- Job: the red emergency button on top of a robotic mower. A palm must find it and press it without aiming.
- Datum: the top of the switch's plunger, on its axis.
- Plunger: round, 12 mm across, free for at least 10 mm below the datum. It moves down 3 mm and needs about 5 N.
- Switch body: 28 mm across, its top 17 mm below the datum.
- Lid round the button: a 52 mm hole on the same axis; the lid's crest lies 2 mm above the datum.
- The button must stay proud of the lid when pressed, and must not touch the hole's edge.
- Outdoors, in sun, rain and hose water that drains from the well below.
- 2,000 a year.

A palm needs a wide target, so the button is 46 mm across, which leaves 3 mm all round in the lid's hole. Its top stands 6 mm above the plunger and 4 mm above the lid; after 3 mm of travel it is still 1 mm proud.

I mould it in red polycarbonate, which is tough enough for a slap and keeps its colour right through when scratched. It must be a UV-stabilised grade, because plain polycarbonate yellows and turns brittle in the sun. It is a hollow cap with a wall of about 2.4 mm and a skirt that ends 7 mm below the datum, open below, so a plain two-part mould makes it and water runs out.

A socket in the middle slips over the plunger for 8 mm, with play for glue that grows from 0.08 mm a side at the top to 0.15 mm just above a flared mouth. A ledge inside rests on the plunger's top, so pressing loads the ledge and not the glue. When pressed, the socket's end is still 6 mm above the switch body.

CAD program (FreeCAD, mm):

```python
"""Stop button. Its origin is on top of the switch's plunger."""

import math
import FreeCAD as App
import Part
from FreeCAD import Vector

STOP_D = 46
STOP_TOP = 322
STOP_SKIRT = 7
PLUNGER_D = 12
PLUNGER_TOP = 316


def outline(plan):
    """The face inside a plan."""
    points = [Vector(corner[0], 0, corner[1]) for corner in plan]
    turns = []
    for before, here, after, corner in zip(points[-1:] + points, points, points[1:] + points[:1], plan):
        if len(corner) < 3:
            turns.append((here, None, here))
            continue
        r = corner[2]
        u, v = (here - before).normalize(), (after - here).normalize()
        angle = u.getAngle(v)
        reach = r * math.tan(angle / 2)
        turns.append((here - u * reach, here + (v - u).normalize() * (r / math.cos(angle / 2) - r), here + v * reach))
    edges = []
    for (start, middle, end), following in zip(turns, turns[1:] + turns[:1]):
        if middle is not None:
            edges.append(Part.Arc(start, middle, end).toShape())
        edges.append(Part.LineSegment(end, following[0]).toShape())
    return Part.Face(Part.Wire(edges))


def turned(profile):
    """Revolves an (r, z) profile about z."""
    return outline(profile).revolve(Vector(0, 0, 0), Vector(0, 0, 1), 360)


r, top, grip = STOP_D / 2, STOP_TOP - PLUNGER_TOP, PLUNGER_D / 2 + 0.08
button = turned([(0, top), (r - 0.4, top - 1, 3), (r, -STOP_SKIRT), (r - 2.4, -STOP_SKIRT), (r - 2.8, top - 3.5), (grip + 2.4, top - 3), (grip + 2.1, -8), (grip + 0.4, -8), (grip + 0.07, -7), (grip, 0), (grip - 1, 0), (grip - 1.1, top - 3), (0, top - 3)])

result = button
Part.show(result)
```
